This wheel pulls the chain that carries the feet of a glass-cleaning robot; 24 are needed a year. The chain has 12.7 mm pitch, 7.75 mm rollers and 3.3 mm between its inner plates, and the track leads its pins round the shaft's axis at a radius of 28.54 mm. It may arrive 1 mm above or below its plane. The shaft is 15 mm, with a 5 x 5 x 14 mm round-ended key sunk 3 mm deep, and two rings on it have faces 8 mm above and below the chain's plane. Passing feet straddle the chain: more than 4.8 mm from that plane, stay within 20 mm of the axis. Torque is 10 N m, with peaks of 20, both ways at 45 rpm, outdoors and wet.

A pin radius of 28.54 mm at 12.7 mm pitch means 14 teeth. I turn the blank from 303 stainless, which stands the wet and machines well, then mill the teeth and broach the keyway.

The teeth are 2.8 mm wide, 0.25 mm clear of each chain plate. From 52 mm diameter outward they taper to 1.3 mm at the 61 mm tip, so a chain that arrives 1 mm off still finds its way on. The seats have a radius of 4.1 mm for the 3.875 mm rollers.

The hub is 16 mm long to fill the space between the rings, and 26 mm across, well inside the feet's path. It leaves 3.2 mm over the keyway. At the peak the key carries 20 / 0.0075 = 2,670 N on 2 mm of height and 9 mm of straight length, about 148 MPa. A hub as thin as the teeth would leave the key far too little length.

The part in CadQuery (millimetres):

```python
"""Drive sprocket."""

from math import cos, pi, radians, sin
import cadquery as cq

PITCH = 12.7
TEETH = 14
TOOTH_W = 2.8
TOOTH_TIP_D = 61
TOOTH_TIP_W = 1.3  # side relief, which leads in a chain that runs 1 mm high or low
TOOTH_RELIEF_D = 52
TOOTH_SEAT_R = 4.1
TOOTH_SEAT_ANGLE = 114
SPROCKET_HUB_D = 26
SPROCKET_HUB_L = 16
CORNER_R = PITCH / 2 / sin(pi / TEETH)
B6002 = (15, 32, 9, 20.4)


def mirrored(points):
    """Corners on one side of the first axis, and their images on the other."""
    return [*points, *[(x, -y) for x, y in reversed(points)]]


def chain_wheel(hub, length, relief_d, tip_d, tip_w):
    """The profile of a hub with a disc whose rim tapers to lead the chain in."""
    half = [(0, length / 2), (hub - 1, length / 2), (hub, length / 2 - 0.5), (hub, TOOTH_W / 2), (relief_d, TOOTH_W / 2), (tip_d, tip_w / 2)]
    return mirrored(half)[::-1]


HUB_KEYWAY = 9.8  # from the axis, for a 5 x 5 key to DIN 6885

profile = chain_wheel(SPROCKET_HUB_D, SPROCKET_HUB_L, TOOTH_RELIEF_D, TOOTH_TIP_D, TOOTH_TIP_W)
wheel = (
    cq.Workplane("XZ")
    .polyline([(d / 2, z) for d, z in profile])
    .close()
    .revolve(360, (0, 0), (0, 1))
)

half, flank = radians(TOOTH_SEAT_ANGLE / 2), 8
seat = cq.Vector(-TOOTH_SEAT_R * cos(half), TOOTH_SEAT_R * sin(half))
tip = seat + cq.Vector(sin(half), cos(half)) * flank
tooth_gap = (
    cq.Workplane("XY", origin=(CORNER_R, 0, 0))
    .moveTo(seat.x, seat.y)
    .threePointArc((-TOOTH_SEAT_R, 0), (seat.x, -seat.y))
    .lineTo(tip.x, -tip.y)
    .lineTo(tip.x, tip.y)
    .close()
    .extrude(TOOTH_W, both=True)
)
for i in range(TEETH):
    wheel = wheel.cut(tooth_gap.rotate((0, 0, 0), (0, 0, 1), i * 360 / TEETH))

bore = cq.Workplane("XY").circle((B6002[0] + 0.03) / 2).extrude(SPROCKET_HUB_L, both=True)
keyway = cq.Workplane("XY").box(HUB_KEYWAY, 5, SPROCKET_HUB_L, centered=(False, True, True))

result = wheel.cut(bore).cut(keyway)
```
